Twenty magnets, 1.8 mm thick and 8 mm long on a 40 mm circle, have to be carried on a robot joint's motor shaft and need a path for their flux. The shaft's seat is 25.55 mm in diameter and has a stop at z = 0; the magnets lie from z 0.8 to 8.8, and a spacer 27.6 mm across bears on the carrier at z 4.5. A fixed brake starts at z 9.3 and the stator's bore is 44.8 mm. Peak torque is 1.2 Nm at up to 3,030 rpm, for 1,500 motors a year.

The carrier must conduct flux, so it is mild steel, S235, turned with bore and magnet seat in one chucking to keep the air gap even.

The magnet seat is 39.95, leaving 0.05 for adhesive, and a 42 mm shoulder at the front sets the magnets' position. A 36 mm recess from the rear removes metal that carries little flux and lets the spacer in. About 2 mm of iron stays under the magnets. With 0.8 T assumed at the magnets and a pole pitch of 6.3 mm, it sees 0.8 × 3.15/1.98 = 1.3 T, below saturation.

The web is 4.5 long with a 25.5 bore, a 0.05 press on the shaft. Less its chamfers it grips over 3.9 mm, where 1.2 Nm is a shear of 0.3 MPa.

CAD program (build123d, mm):

```python
"""Rotor yoke. Heights are the whole joint's: the shaft's stop, z = 0 in the brief, lies at z = 30.2 here."""

from build123d import *

bond = 0.05
yoke_seat_d = 25.5
stack_bottom = 31
stack_top = 39
yoke_d = 40
yoke_bottom = 30.2
yoke_recess_d = 36
yoke_web_top = 34.7


def corners(profile):
    """The (radius, z) corners of a profile that is given as (diameter, z) or (diameter, z, chamfer)."""
    points = [Vector(p[0] / 2, p[1]) for p in profile]
    out = []
    for k, (point, given) in enumerate(zip(points, profile)):
        sides = (points[k - 1], points[(k + 1) % len(points)])
        out += [point + (side - point).normalized() * given[2] for side in sides] if len(given) > 2 else [point]
    return [(p.X, p.Y) for p in out]


def half_section(profile):
    with BuildSketch(Plane.XZ) as section:
        Polygon(*corners(profile), align=None)
    return section.sketch


yoke_profile = [
    (yoke_seat_d, yoke_bottom, 0.4), (yoke_d + 2, yoke_bottom, 0.2), (yoke_d + 2, stack_bottom), (yoke_d - bond, stack_bottom),
    (yoke_d - bond, stack_top, 0.3), (yoke_recess_d, stack_top, 0.3), (yoke_recess_d, yoke_web_top), (yoke_seat_d, yoke_web_top, 0.2)]

with BuildPart() as yoke:
    revolve(half_section(yoke_profile), Axis.Z)

result = yoke.part
```
